- Job: keeps the copper end turns of a small rotating armature from spreading at speed.
- Datum: the end face of the armature's core, on its axis.
- End turns: 244 across, from 4 to 28 off the face; the last 6 are rounded.
- Load: 1,500 rpm, checked at 20% more. Taken as solid copper, the end turns put 1.65 kN of tension into a ring round them at 1,500 rpm.
- Room: a stator with a bore of 252 is slid over it in assembly.
- Live windings lie beneath, in a changing magnetic field. The armature is varnished and baked afterwards.
- One at each end of the armature: 120 a year.

A metal ring would need insulation from the winding, and the changing field would heat it. Glass tape does neither, so I wind the band in place, under tension, before the armature is impregnated. The varnish then makes tape and copper one body.

It covers the whole cylindrical part of the end turns, from 4 to 22 off the core, and stops where they round off, since tape would slip there. That makes it 18 wide. At 2 thick its section is 36 mm², and 1.65 kN gives 46 N/mm². At 20% overspeed it is 66, a small part of what cured glass tape holds.

The outside is 248, which leaves 2 mm all round when the stator slides over.

CAD program (CadQuery, mm):

```python
"""Armature band. Holds the end turns in at speed.

Its origin is the middle of the armature's core, on the axis; the core's end face, the brief's datum, is at x = 35.
"""

import cadquery as cq

BAND_T = 2
EXCITER_L = 70
ARMATURE_COPPER = (98, 121)
ARMATURE_OVERHANG = 28

bore = 2 * (ARMATURE_COPPER[1] + 1)
start = EXCITER_L / 2 + 4
end = EXCITER_L / 2 + ARMATURE_OVERHANG - 6

result = (
    cq.Workplane("YZ", origin=(start, 0, 0))
    .circle(bore / 2 + BAND_T)
    .circle(bore / 2)
    .extrude(end - start)
)
```
